A toy quadcopter is packed without its feet. The buyer pushes one of these in on each side, by hand, and may pull it out again. We need 200,000 a year.

Datum: the flat seats under the belly, with the middle of the craft's side as y = 0. At y = 38.5 and at y = -38.5 there is a pair of sleeved holes, 8 mm apart. Each hole is 5.2 mm deep and 2.25 mm long in y, with room to spring toward the pair's middle. Across the craft the holes are 3.1 mm wide in one pair and 2.3 mm in the other, with the pairs swapped on the other side of the craft.

The battery door hangs 26 mm below the seats when open and must clear the table by a finger's width. The seats are only 77 mm apart across the craft, so it needs a wider stance. Hard landings put about 6 N on each piece.

Clearing a door that hangs 26 mm down by a finger's width asks for a tall foot: 43.5 mm leaves 17.5 mm. It is a single bow in polypropylene, which flexes on a hard landing and stands repeated clipping.

The bow lies in a flat sheet 3 mm thick, splayed outward by 10° from just below the seats. That moves each foot out 7 mm and widens the stance from 77 to about 91 mm. The flat sheet also lets the mould part down its middle.

Each leg ends in two pegs, 1.6 mm thick, with 0.5 mm barbs facing away from each other. They spring together on the way in and hook over the sleeves' ends, and sloped barbs let go at a firm pull. One leg's pegs are 3 mm wide and the other's 2.2 mm, so the skid cannot go in splayed inward.

Shallow pockets lighten the legs' heads, and two small pads touch the ground.

The part in CadQuery (millimetres):

```python
"""Skid."""

import math
import cadquery as cq

SKID_AT, SKID_PEG_PITCH, SKID_PEG_T, SKID_PEG_L, SKID_BARB, SKID_SLEEVE = 38.5, 8, 1.6, 7.2, 0.5, 5.2
SKID_H = 43.5
SKID_T = 3
SKID_SPLAY = 10
SKID_NECK = 4
SKID_HALF, SKID_HEAD, SKID_BAR, SKID_FOOT = 47, 16, 2.8, 1.5
SKID_PEG_W = {1: SKID_T, -1: SKID_T - 0.8}  # the pegs of one leg are narrower, so that a skid only goes in splayed outward


def skid_sheet(inner, outer):
    """The splayed sheet in which a skid lies, from inner to outer along x."""
    drop = SKID_H + 30
    splay = (drop - SKID_NECK) * math.tan(math.radians(SKID_SPLAY))
    return (
        cq.Workplane("XZ")
        .polyline([(inner, 30), (inner, -SKID_NECK), (inner + splay, -drop), (outer + splay, -drop), (outer, -SKID_NECK), (outer, 30)])
        .close()
        .extrude(2 * SKID_HALF, both=True)
    )


def skid_peg(width):
    """A barbed peg, whose ramp lets go at a firm pull."""
    face = SKID_PEG_T / 2
    return (
        cq.Workplane("XZ")
        .polyline([(-face, -1), (face, -1), (face, SKID_SLEEVE), (face + SKID_BARB, SKID_SLEEVE + 0.4), (face - 0.4, SKID_PEG_L),
                   (0.2 - face, SKID_PEG_L), (-face, SKID_SLEEVE)])
        .close()
        .extrude(width / 2, both=True)
    )


def make_skid():
    """A bow along y, z = 0 on its seats. Each leg ends in two pegs."""
    bar, head_in, head_out = SKID_FOOT - SKID_H, SKID_AT - SKID_HEAD / 2, SKID_AT + SKID_HEAD / 2
    foot = (
        cq.Workplane("XY", origin=(0, SKID_HALF - 18, -SKID_H))
        .box(40, 10, SKID_FOOT + 2, centered=(True, True, False))
        .edges("|X")
        .fillet(1)
    )
    side = (
        cq.Workplane("YZ")
        .moveTo(head_out, 0)
        .threePointArc((SKID_HALF + 1, -14), (SKID_HALF - 0.5, bar + 11))
        .tangentArcPoint((SKID_HALF - 13, bar), relative=False)
        .lineTo(0, bar)
        .lineTo(0, bar + SKID_BAR)
        .lineTo(SKID_HALF - 13, bar + SKID_BAR)
        .radiusArc((SKID_HALF - 4.3, bar + 11.5), -8.5)
        .threePointArc((SKID_AT + 1.5, -14), (head_in, -3))
        .lineTo(head_in, 0)
        .close()
        .extrude(20, both=True)
        .union(foot)
        .mirror("XZ", union=True)
    )
    pockets = (
        cq.Workplane("YZ")
        .polyline([(head_in + 4.5, -2), (head_out - 1.2, -2), (SKID_HALF - 0.5, -14), (SKID_HALF - 1, -24), (SKID_AT + 4, -13), (SKID_AT + 0.5, -7.5)])
        .close()
        .extrude(20, both=True)
        .mirror("XZ", union=True)
        .intersect(skid_sheet(0, SKID_T))
    )
    # the outlines of both sides, without the seats, the folds at the neck and the underside
    skid = (
        side.intersect(skid_sheet(-SKID_T / 2, SKID_T / 2))
        .edges("not |X")
        .filter(lambda e: bar + 0.01 < e.Center().z < -0.01 and abs(e.Center().z + SKID_NECK) > 0.01)
        .fillet(0.6)
        .cut(pockets)
    )
    for leg, width in SKID_PEG_W.items():
        peg = skid_peg(width).translate((SKID_PEG_PITCH / 2, 0, 0))
        for angle in (90, 270):
            skid = skid.union(peg.rotate((0, 0, 0), (0, 0, 1), angle).translate((0, leg * SKID_AT, 0)))
    return skid


result = make_skid()
```
